This piece closes the front of a small servo motor and carries it on the machine. All distances run rearward from the mounting face. The machine has a 40 mm square pad, a 30 mm bore for a pilot 2.5 mm high, and two M4 screws on a 46 mm circle at 135° and 315°, with 7 mm heads on the motor's side. A 22 mm bearing lies from 0.5 to 7.5, with a spring washer 1.2 mm high ahead of it, and an 8 mm shaft passes through. The motor's frame starts at 9.5 with a 36.4 mm bore; resin 33.6 mm across reaches forward to 10.2 inside it, and from 11.3 rearward it reaches out to the bore's wall. Two M3 screws arrive from behind, 21 mm from the axis at 45° and 225°, with their tips at 4.5. The bearing brings 110 N radially and 30 N axially, and the torque reaction is 0.955 N m. We need 30,000 a year, for splashed indoor machines.

Bearing seat, pilot and frame spigot must share one axis, while the rest only has to be stiff and light. At 30,000 a year that suits an A380 die casting with turned seats. The bearing seat is 22.01 mm, so the outer ring can slide under its washer, whose floor lies 0.7 mm ahead of the mounting face. The spigot is 36.38 mm by 1.5 mm, and its 34 mm bore clears the resin.

The plate is 5 mm thick. Beside the M4 heads the neck is rounded to 19.3 mm from the axis, which leaves 0.2 mm. The M3 threads are tapped 7.4 mm deep from the joint face, and the screws engage 5 mm. Between bearing hub and neck a ring is cored out to 2.5 mm from the mounting face, so the casting has no thick mass there; four ribs, 1.8 mm thick at the open end, tie the hub to the neck. Outer faces have 1.5° of draft and the cored ring 3°.

The part in CadQuery (millimetres):

```python
"""Front flange."""

import math
import cadquery as cq

FLANGE, FLANGE_T, FLANGE_EDGE = 40, 5, 0.4
FLANGE_PARTING_Z = 2.8
PILOT_D, PILOT_H = 29.99, 2.5
MOUNT_PCD, MOUNT_D, MOUNT_ANGLES = 46, 4.3, (135, 315)
BODY, CORNER_R = 39, 4
HEAD_ROOM = 0.2  # between the round corners and the heads of the M4 mounting screws
FRAME_Z = 9.5
LEAD_IN = 0.3
CAST_DRAFT = 1.5
CORE_DRAFT = 3
CAST_R = 0.6
FRONT_BEARING, FRONT_BEARING_Z = (8, 22, 7, 12.5), 0.5  # 608: bore, outside, width, inner ring
SEAT_FIT = 0.01
WAVE_H = 1.2
FRONT_REGISTER_D, SPIGOT_H, SPIGOT_BORE, SPIGOT_PLAY = 36.4, 1.5, 34, 0.02
TIE_PCD = 42
TIE_ANGLES = (45, 225)
TIE_TAP_DEEP = 7.4
SHAFT_HOLE_D = 8.5
FRONT_POCKET, FRONT_WEB, FRONT_RIB = (13.2, 16.7), 2.5, 1.8
PITCH = {2: 0.4, 2.5: 0.45, 3: 0.5}  # every blind thread is tapped 3.5 pitches or more past its screw's tip


def polar(radius, angle):
    return radius * math.cos(math.radians(angle)), radius * math.sin(math.radians(angle))


def on_circle(pcd, angles):
    return [polar(pcd / 2, angle) for angle in angles]


def rise(run, angle):
    return run * math.tan(math.radians(angle))


def level(z):
    return cq.Workplane("XY", origin=(0, 0, z))


def turned(points):
    """A closed outline of (radius, z) points, revolved about the Z axis."""
    return cq.Workplane("XZ").polyline(points).close().revolve(360, (0, 0, 0), (0, 1, 0))


def frame_outline(z=0):
    """The body's section: square at the tie screws, and fully round, less ease, behind the mounting holes."""
    half = BODY / 2
    straight = half - CORNER_R
    middle = straight + CORNER_R * math.sqrt(0.5)
    x, y = polar(half - HEAD_ROOM, MOUNT_ANGLES[0])
    outline = level(z).moveTo(half, 0)
    for s in (1, -1):
        outline = (
            outline.lineTo(s * half, s * straight)
            .threePointArc((s * middle, s * middle), (s * straight, s * half))
            .lineTo(0, s * half)
            .threePointArc((s * x, s * y), (-s * half, 0))
        )
    return outline.close()


def blind_hole(d, deep):
    """A tapped hole from z = 0 downward, with the tap drill's run-out and point."""
    core, end = (d - PITCH[d]) / 2, -deep - 1.6 * PITCH[d]
    return turned([(0, 0), (d / 2, 0), (d / 2, -deep), (core, -deep), (core, end), (0, end - rise(core, 20))])


def front_pockets():
    """The ribbed ring that is cored out between bearing hub and neck."""
    sketch = (
        cq.Sketch()
        .circle(FRONT_POCKET[1])
        .circle(FRONT_POCKET[0], mode="s")
        .rect(FLANGE, FRONT_RIB, mode="s")
        .rect(FRONT_RIB, FLANGE, mode="s")
        .vertices()
        .fillet(1.2)
    )
    return (
        level(FRAME_Z)
        .placeSketch(sketch)
        .extrude(FRONT_WEB - FRAME_Z, taper=CORE_DRAFT)
        .faces("<Z")
        .edges()
        .fillet(CAST_R)
    )


spigot, seat = (FRONT_REGISTER_D - SPIGOT_PLAY) / 2, (FRONT_BEARING[1] + SEAT_FIT) / 2
top, floor = FRAME_Z + SPIGOT_H, FRONT_BEARING_Z - WAVE_H

plate = level(FLANGE_PARTING_Z).placeSketch(cq.Sketch().rect(FLANGE, FLANGE).vertices().fillet(CORNER_R))
flange = plate.extrude(FLANGE_T - FLANGE_PARTING_Z, taper=CAST_DRAFT, combine=False).union(
    plate.extrude(-FLANGE_PARTING_Z, taper=CAST_DRAFT, combine=False)
)
flange = flange.faces(">Z").edges().fillet(FLANGE_EDGE)
flange = flange.faces("<Z").edges().chamfer(FLANGE_EDGE)

flange = (
    flange.union(frame_outline(FLANGE_T).extrude(FRAME_Z - FLANGE_T, taper=CAST_DRAFT))
    .union(turned([(0, 0), (PILOT_D / 2, 0), (PILOT_D / 2, LEAD_IN - PILOT_H),
                   (PILOT_D / 2 - LEAD_IN, -PILOT_H), (0, -PILOT_H)]))
    .union(turned([(SPIGOT_BORE / 2, FRAME_Z), (spigot, FRAME_Z), (spigot, top - LEAD_IN), (spigot - LEAD_IN, top),
                   (SPIGOT_BORE / 2 + rise(SPIGOT_H, CORE_DRAFT), top)]))
    .cut(front_pockets())
    .cut(turned([(0, -PILOT_H), (SHAFT_HOLE_D / 2, -PILOT_H), (SHAFT_HOLE_D / 2, floor), (seat, floor),
                 (seat, FRAME_Z - 0.5), (seat + 0.5, FRAME_Z), (0, FRAME_Z)]))
    .cut(level(0).pushPoints(on_circle(MOUNT_PCD, MOUNT_ANGLES)).circle(MOUNT_D / 2).extrude(FLANGE_T))
)
for x, y in on_circle(TIE_PCD, TIE_ANGLES):
    flange = flange.cut(blind_hole(3, TIE_TAP_DEEP).translate((x, y, FRAME_Z)))

result = flange
```
